A dial indicator's plunger needs a firm inward stop, so that its return spring never goes solid. The plate above the plunger has a reamed 2.0 mm hole through its 1.5 mm thickness, in line with the plunger. Measured from the plate's underside, the plunger's flat 4 mm end stands 6.5 mm below at rest and must be stopped after 3.3 mm. The return spring stands between plate and plunger on the same axis, 3.2 mm inside, and must not rub. A rammed plunger hits with up to 100 N. Nothing may stand above the plate. 4,000 a year, lightly oiled, indoors.

Stroke sets the length: 6.5 - 3.3 = 3.2 mm below the plate. The post is 2.6 mm across, which leaves 0.3 mm all round inside the spring and still gives a shoulder against the plate.

That shoulder takes the blow, not the press fit. Its ring between 2.0 and 2.6 mm has 2.17 mm², so 100 N makes 46 MPa. Brass C360 carries that easily and turns quickly from bar in one chucking.

The peg is 2.02 mm, a 0.02 mm press fit in the plate. At 1.4 mm it stays just below the plate's top, and a 0.2 mm chamfer leads it in.

The model, in CadQuery:

```python
"""Stop post, drawn upside down: z = 0 is the shoulder on the plate's underside, +z points to the plunger, and the peg lies below."""

import cadquery as cq

EDGE = 0.2
TIGHT = 0.02  # interference of the small press fits, on the shaft
STROKE = 3.3  # the range and the run-up to zero
DIAL_T = 0.6
LEDGE_T = 0.9
RECESS_DEPTH = 3
WELL_DEPTH = 13
SLOT_END = 1.5
PIN_AT = 2
POST_D, PEG_D, PEG_L = 2.6, 2, 1.4  # stop post, and its peg in the plate
CASE_Z = -DIAL_T - LEDGE_T
PLATE_Z = CASE_Z - RECESS_DEPTH
FLOOR_Z = CASE_Z - WELL_DEPTH
PIN_Z = FLOOR_Z + SLOT_END
PLUNGER_Z = PIN_Z + PIN_AT
SPRING_L = PLATE_Z - PLUNGER_Z
POST_L = SPRING_L - STROKE

d = POST_D
length = POST_L

post = (
    cq.Workplane("XY")
    .circle(d / 2)
    .extrude(length)
    .faces("<Z")
    .workplane()
    .circle((PEG_D + TIGHT) / 2)
    .extrude(PEG_L)
    .faces("<Z")
    .edges()
    .chamfer(EDGE)
)

result = post
```
